If the shoulder of a 150 kg robot arm overruns its travel, this pin stops it against a buffer on the frame, and is then renewed. It stands in a reamed 48 mm socket in the arm, 94 mm deep with a 118° drill point below, through which an M12 screw reaches it from behind; measured outward from the socket's mouth, the 64 mm buffer lies between 127 and 160 mm with its hard core from 130 mm on, and the frame passes at 159 mm. The drive alone can press with 61 kN at 130 mm, which should leave no lasting bend, while a full-speed run-in brings 4.2 kJ, to be taken within 45 mm of movement there. Plan for 1,500 a year, plus spares.

The pin must be elastic at 61 kN and then give way steadily, so it is a bending fuse. It is turned from 42CrMo4 bar, ordered quenched and tempered to a yield strength of at least 750 MPa, as the standard promises only 650 above 40 mm.

At the 48 mm root, 61 kN × 130 mm makes about 734 MPa, and up to 744 along the taper, whose straight cones lie just inside the ideal curve. That is elastic, but with under 1% in hand; a push further out would leave a slight set. The root yields fully at 750 × 47.9³ / 6 / 130 = 106 kN, so 4.2 kJ needs 40 mm.

A parallel pin would bend only at its root. This one tapers to 30 mm with the cube root of the bending moment, so most of its length yields in an even arc.

It stands 155 mm out, 4 mm short of the frame. Its inner end is a cone that matches the drill point. The M12 screw, in a 22 mm deep thread, draws it down onto that drill point, and lets it be changed. Zinc plating keeps rust off.

The part in build123d (millimetres):

```python
"""Arm stop pin.

z = 0 is the socket's mouth and z runs into the socket, so the free end points along -z, with its tip at z = -155.
ARM_STOP_ROOT and ARM_STOP_TIP are the places of mouth and tip along the shoulder's axis.
"""

import math
from collections import namedtuple
from build123d import *

FIT = 0.06  # play of a spigot in its register
LEAD, BREAK = 1, 0.5  # lead-in chamfer; chamfer of a cut edge that a hand meets
PITCH = {3: 0.5, 4: 0.7, 5: 0.8, 6: 1, 8: 1.25, 10: 1.5, 12: 1.75, 16: 2, 18: 1.5, 33.25: 2.309, 36: 2}
TAP_DRILL = {3: 2.5, 4: 3.3, 5: 4.2, 6: 5, 8: 6.8, 10: 8.5, 12: 10.2, 16: 14, 18: 16.5, 33.25: 31, 36: 34}
CUT = Mode.SUBTRACT
Flat = namedtuple("Flat", "name axis outline start end rim", defaults=[0])  # rim: only a band this wide is metal
Bore = namedtuple("Bore", "name axis places d start end hole fit", defaults=[0, False])  # hole: open in its floor
Holes = namedtuple("Holes", "name axis places d start end kind", defaults=["drill"])  # or "tap", "ream", "sink"
Groove = namedtuple("Groove", "name axis places d start end")  # in the wall of a bore
Bevel = namedtuple("Bevel", "name axis outline start end opening")  # a broken edge round a face, or round an opening in it
Mouths = namedtuple("Mouths", "name axis places d start end rim", defaults=[False])  # the broken edges of round holes, or of a round face's rim
CENTRE = [(0, 0)]


def point(axis, at, level):
    return Vector({"X": (level, *at), "Y": (at[0], level, at[1]), "Z": (*at, level)}[axis])


def seat(axis, at, level, way=1, spin=0):
    """A place whose z points along the axis (way 1) or against it (way -1)."""
    return Plane(point(axis, at, level), point(axis, (1, 0), 0), point(axis, (0, 0), way)).location * Rot(0, 0, spin)


def across(axis, level):
    return seat(axis, (0, 0), level, -1 if axis == "Y" else 1)


def polar(radius, angle, about=(0, 0)):
    return about[0] + radius * math.cos(math.radians(angle)), about[1] + radius * math.sin(math.radians(angle))


def grown(circles, by):
    return [(u, v, r + by) for u, v, r in circles]


def belt_arcs(circles):
    """Start, middle and end of each arc of a belt laid anticlockwise round circles (u, v, radius)."""
    leaves = [math.degrees(math.atan2(b[1] - a[1], b[0] - a[0]) - math.acos((a[2] - b[2]) / math.dist(a[:2], b[:2])))
              for a, b in zip(circles, circles[1:] + circles[:1])]
    return [[polar(c[2], leaves[k - 1] + share * ((leaves[k] - leaves[k - 1]) % 360), c) for share in (0, 0.5, 1)] for k, c in enumerate(circles)]


def belt(circles):
    """The sketch inside that belt."""
    arcs = belt_arcs(circles)
    with BuildSketch(mode=Mode.PRIVATE) as sketch:
        with BuildLine():
            for arc, following in zip(arcs, arcs[1:] + arcs[:1]):
                ThreePointArc(*arc)
                Line(arc[2], following[0])
        make_face()
    return sketch.face()


def contour(corners):
    """A sketch through corners (u, v) or (u, v, fillet radius)."""
    with BuildSketch(mode=Mode.PRIVATE) as sketch:
        Polygon(*[c[:2] for c in corners], align=None)
        for u, v, r in (c for c in corners if len(c) == 3):
            fillet(sketch.vertices().sort_by_distance((u, v, 0))[0], r)
    return sketch.face()


def slab(axis, sketch, start, end, mode=Mode.ADD):
    return extrude(across(axis, start) * sketch, abs(end - start), dir=point(axis, (0, 0), end - start).normalized(), mode=mode)


def turned(axis, profile, at=(0, 0), mode=Mode.ADD, seam=0):
    """Revolves corners (radius, level) about an axis."""
    place = seat(axis, at, 0, spin=seam)
    revolve(place * Plane.XZ.location * contour(profile), Axis.Z.located(place), mode=mode)


def lofted(axis, rows, mode=Mode.ADD, ruled=False):
    """Lofts through rows (level, circles of a belt)."""
    return loft([across(axis, level) * belt(circles) for level, circles in rows], ruled=ruled, mode=mode)


def way_of(cut):
    return 1 if cut.start > cut.end else -1


def drilled(cut):
    """Diameter and full depth of the drill for a hole."""
    depth = abs(cut.end - cut.start)
    if cut.kind == "tap":
        return TAP_DRILL[cut.d], depth + 2 * PITCH[cut.d]
    return (cut.d - 0.15, depth + 1) if cut.kind == "ream" else (cut.d, depth)


def bevel_chip(cut):
    """The ring that a bevel takes off."""
    above, below = cut.start + way_of(cut) * BREAK, cut.end - way_of(cut) * BREAK
    into = BREAK if cut.opening else -BREAK
    with BuildPart(mode=Mode.PRIVATE) as chip:
        if not cut.opening:
            slab(cut.axis, belt(grown(cut.outline, 2 * BREAK)), above, below)
        lofted(cut.axis, [(above, grown(cut.outline, 2 * into)), (below, grown(cut.outline, -into))], Mode.ADD if cut.opening else CUT, True)
    return chip.part


def machine(cuts, place=Location()):
    tools = []
    for cut in cuts:
        if isinstance(cut, Flat):
            tools.append(slab(cut.axis, belt(cut.outline), cut.start + way_of(cut), cut.end, Mode.PRIVATE))
            continue
        if isinstance(cut, Bevel):
            tools.append(bevel_chip(cut))
            continue
        r, depth = cut.d / 2, abs(cut.end - cut.start)
        if isinstance(cut, Bore):
            side = [(r + LEAD + 0.5, 0.5), (r, -LEAD)] if cut.fit else [(r, 0.5)]
            side += [(r, -depth), (0, -depth)]
        elif isinstance(cut, Groove):
            side = [(r, 0), (r, -depth), (0, -depth)]
        elif isinstance(cut, Mouths) and cut.rim:
            side = [(r + 2 * depth, 0.5), (r + 2 * depth, -3 * depth), (r - depth - 0.2, 0.2), (0, 0.2)]
        elif isinstance(cut, Mouths):
            side = [(r + depth + 0.5, 0.5), (r - depth, -2 * depth), (0, -2 * depth)]
        else:
            d, deep = drilled(cut)
            side = [(r, 0.5), (r, -depth), (d / 2, -depth), (d / 2, -deep)] if cut.kind == "tap" else [(r, 0.5), (r, -deep)]
            side += [(0, -deep - d / 2 * math.tan(math.radians(31 if cut.kind == "sink" else 20 * (d <= 25))))]
        tool = revolve(Plane.XZ * contour([(0, 0.5), *side]), Axis.Z, mode=Mode.PRIVATE)
        tools += [seat(cut.axis, at, cut.start, way_of(cut)) * tool for at in cut.places]
    if tools:
        add([place * tool for tool in tools], mode=CUT)


DAMPER_RADIUS = 262
ARM_STOP_AT = (0, DAMPER_RADIUS)
ARM_STOP = 48
ARM_STOP_ROOT = -153
ARM_STOP_SOCKET = 94
ARM_STOP_BORE = Holes("stop pin bore", "Y", [ARM_STOP_AT], ARM_STOP, ARM_STOP_ROOT, ARM_STOP_ROOT - ARM_STOP_SOCKET, "ream")


def yielding_taper(d, lever, length):
    """A stop pin from its tip to its root. It is equally strong all along against a blow at that lever, so it bends in an even arc."""
    stations = [(round(d / 2 * (1 - share) ** (1 / 3), 1), -share * lever) for share in (0.75, 0.65, 0.5, 0.25)]
    return [(0, -length), (stations[0][0] - 2, -length), (stations[0][0], 2 - length), *stations, ((d - FIT) / 2, 0)]


def seat_cone(bore, *radii):
    """The corners of a pin's end that lie on the cone under its reamed bore."""
    d, depth = drilled(bore)
    return [(r, depth + (d / 2 - r) * math.tan(math.radians(31))) for r in radii]


ARM_STOP_TIP = 2
ARM_STOP_CONE = seat_cone(ARM_STOP_BORE, 22, 12)  # a screw draws it onto its bore's cone
ARM_STOP_END = ARM_STOP_CONE[1][1]
ARM_STOP_PROFILE = [*yielding_taper(ARM_STOP, 130, ARM_STOP_TIP - ARM_STOP_ROOT), ((ARM_STOP - FIT) / 2, ARM_STOP_SOCKET - 1), *ARM_STOP_CONE, (0, ARM_STOP_END)]
ARM_STOP_CUTS = [Holes("screw", "Z", CENTRE, 12, ARM_STOP_END, ARM_STOP_END - 22, "tap")]
profile = ARM_STOP_PROFILE
cuts = ARM_STOP_CUTS

with BuildPart() as piece:
    turned("Z", profile)
    machine(cuts)

result = piece.part
```
